This plate closes the rear of a robot's base and carries everything that plugs in there. Datum: centre of the base's opening, seen from behind, x to the right, y up. The opening is 206 × 103 mm in a box end 232 × 127 mm, narrowing to 228 at the top. Eight M5 threads lie at x ±95 and ±32, y ±57.5, with a 1 mm rubber gasket between.

Outside it takes a power socket (body 111 × 35 mm, 34 deep; flange 140 × 43; four M4 on 130 × 32), a signal socket with M20 × 1 thread and 26 mm hexagon, and an air coupling, M12 × 1, 15 mm hexagon. Inside it takes a 64 × 38 mm battery board on four press-in M3 standoffs, 56 × 30 apart, needing 4.2 mm holes, and a holder for two AA cells, 40 × 50 mm, on two M3 screws 32 apart vertically. People plug and unplug by hand. The plate must be earthed. IP54, 200 a year.

Mild steel 4 mm thick takes the push of plugging and has enough depth to be tapped, so no nuts are needed behind it: M20 × 1 gets four full turns. The blank is laser-cut at 228 × 126 mm with the power window, 112 × 36, and the eight screw holes. The other holes are drilled and tapped in a jig.

I put the power socket low, centred at x 25, y −27, and the signal socket beside it at x −72. That leaves the upper half free inside for the board at x 60 and the cells at x −18, both at y 24. The air coupling sits above the signal socket at y 28.

The plate is tumbled, because hands meet its edges, and powder coated. The threads are masked. The power socket's earthed aluminium flange is painted too and lies on a rubber gasket, so the flange, not the plate, is scraped bare under its four screw heads. Those screws then earth the plate through its bare threads.

CAD program (OpenSCAD, mm):

```openscad
// Connector plate.

$fn = 96;

PANEL_CLEAR = 5.5;
PANEL_W = 228;
PANEL_H = 126;
PANEL_T = 4;
PANEL_SCREWS = concat(corners(190, 115), corners(64, 115));
POWER_AT = [25, -27];
POWER_WINDOW = [112, 36];
POWER_SCREWS = corners(130, 32);
SIGNAL_AT = [-72, -32];
AIR_AT = [-72, 28];
BOARD_AT = [60, 24];
BOARD_SPOTS = corners(56, 30);
CELLS_AT = [-18, 24];
HOLDER_SCREWS = [[0, -16], [0, 16]];
SOCKET_THREAD = 20;
AIR_THREAD = 12;
POWER_THREAD = 4;
HOLDER_THREAD = 3;
STANDOFF_HOLE = 4.2;

function corners(width, height) =
    [for (s = [[1, 1], [-1, 1], [-1, -1], [1, -1]]) [s.x * width / 2, s.y * height / 2]];

module rounded_rectangle(size, radius) {
    offset(r = radius)
        square([size.x - 2 * radius, size.y - 2 * radius], center = true);
}

module plain_holes(spots, d) {
    for (p = spots)
        translate(p)
            circle(d = d);
}

module connector_plate_blank() {
    difference() {
        rounded_rectangle([PANEL_W, PANEL_H], 4);
        translate(POWER_AT)
            rounded_rectangle(POWER_WINDOW, 2);
        plain_holes(PANEL_SCREWS, PANEL_CLEAR);
    }
}

// Threads at their major diameter
module panel_holes() {
    translate(POWER_AT)
        plain_holes(POWER_SCREWS, POWER_THREAD);
    plain_holes([SIGNAL_AT], SOCKET_THREAD);
    plain_holes([AIR_AT], AIR_THREAD);
    translate(CELLS_AT)
        plain_holes(HOLDER_SCREWS, HOLDER_THREAD);
    translate(BOARD_AT)
        plain_holes(BOARD_SPOTS, STANDOFF_HOLE);
}

linear_extrude(height = PANEL_T)
    difference() {
        connector_plate_blank();
        panel_holes();
    }
```
